- Position: upper end of a transformer coil, outside the film barrier, beside the low-voltage windings. It supports their end turns and gives their leads a way out.
- Datum: the coil's axis. The barrier is 23.7 mm out at the sides and 32.6 mm at the middle of front and rear. The finished windings reach 29 and 41 mm.
- The flanges are 85.5 mm apart. The windings need 67 mm of that, and both ends get the same margin.
- The path from mains to low voltage round the barrier's edge must be at least 12 mm; the inner side and the edge give 5.4.
- Leads leave at the front only. Thin ones use six flange slots, 3.6 mm wide at 7 mm pitch. Thick ones pass 38 mm from the axis, in a 35 mm wide gap that starts at 35.5.
- The barrier must stay covered under the leads.
- 6,000 a year.

Here height is to spare: 67 mm of winding leaves 9.2 at each end. Tape 8 mm wide uses most of it and brings the creepage path to 13.4 mm, above the 12 required.

The tape is wound up from the barrier to the outline of the finished windings, 5.3 mm thick at the sides, so the outer wrap gets a level base.

Only the front is notched. Six notches follow the flange's slots through the full height. Across the middle 35 mm the tape is also cut back to 35.5 from the axis, where the thick leads go up.

The first turns are left whole: 0.4 mm of tape stays on the barrier behind every notch, so no lead or solder joint rubs on the film. The notches are cut on the winder as the tape builds up.

The part in build123d (millimetres):

```python
"""Outer lead margin. Notched for the leads, but for its first turns."""

from math import radians, tan
from build123d import *

DRAFT = 0.6
SLOPE = tan(radians(DRAFT))
TUBE_W, TUBE_D, TUBE_R = 33.4, 45.6, 1.5
FLANGE_D = 80
FINGER_Y = 35.5
LEAD_SLOT_W, LEAD_SLOT_PITCH, LEAD_SLOTS, LEAD_SLOT_ROOT = 3.6, 7, 6, 23.5
OUTER_SLOT_X = (LEAD_SLOTS - 1) * LEAD_SLOT_PITCH / 2
BARRIER = (23.7, 32.6)
SECONDARY = (29, 41)  # two layers take 4.2
OUTER_MARGIN = 8
MARGIN_WEB = 0.4


def mirrored(half):
    """A closed outline from its right half."""
    return half + [(-u, v) for u, v in reversed(half)]


def lead_ways():
    """The slots between a flange's rear fingers, and the room beyond their tips."""
    edge = FLANGE_D / 2
    with BuildSketch() as ways:
        with Locations((0, FINGER_Y)):
            Rectangle(2 * OUTER_SLOT_X, edge, align=(Align.CENTER, Align.MIN))
        with Locations((0, LEAD_SLOT_ROOT)), GridLocations(LEAD_SLOT_PITCH, 0, LEAD_SLOTS, 1):
            Polygon(mirrored([(LEAD_SLOT_W / 2, 0), (LEAD_SLOT_W / 2 + SLOPE * edge, edge)]), align=None)
    return ways.sketch


def coil_section(layer, grow=0):
    """Concentric with the tube's corners, so that a layer is nowhere thinner than in the core's window."""
    half_w, half_d = (size + grow for size in layer)
    x, y = TUBE_W / 2 - TUBE_R, TUBE_D / 2 - TUBE_R
    corner_r = half_w - x
    with BuildSketch() as section:
        with BuildLine():
            for side in (-1, 1):
                Line((side * x, -y), (side * x, y))
                ThreePointArc((x, side * y), (0, side * (half_d - corner_r)), (-x, side * y))
        make_face()
        offset(amount=corner_r)
    return section.sketch


def coil_layer(outside, inside, height):
    with BuildPart() as layer:
        extrude(outside, amount=height / 2, both=True)
        extrude(inside, amount=height / 2, both=True, mode=Mode.SUBTRACT)
    return layer.part


def make_outer_margin():
    return coil_layer(coil_section(SECONDARY), coil_section(BARRIER), OUTER_MARGIN)


with BuildPart() as margin:
    add(make_outer_margin())
    extrude(Rot(0, 0, 180) * lead_ways() - coil_section(BARRIER, MARGIN_WEB), amount=OUTER_MARGIN, both=True, mode=Mode.SUBTRACT)

result = margin.part
```
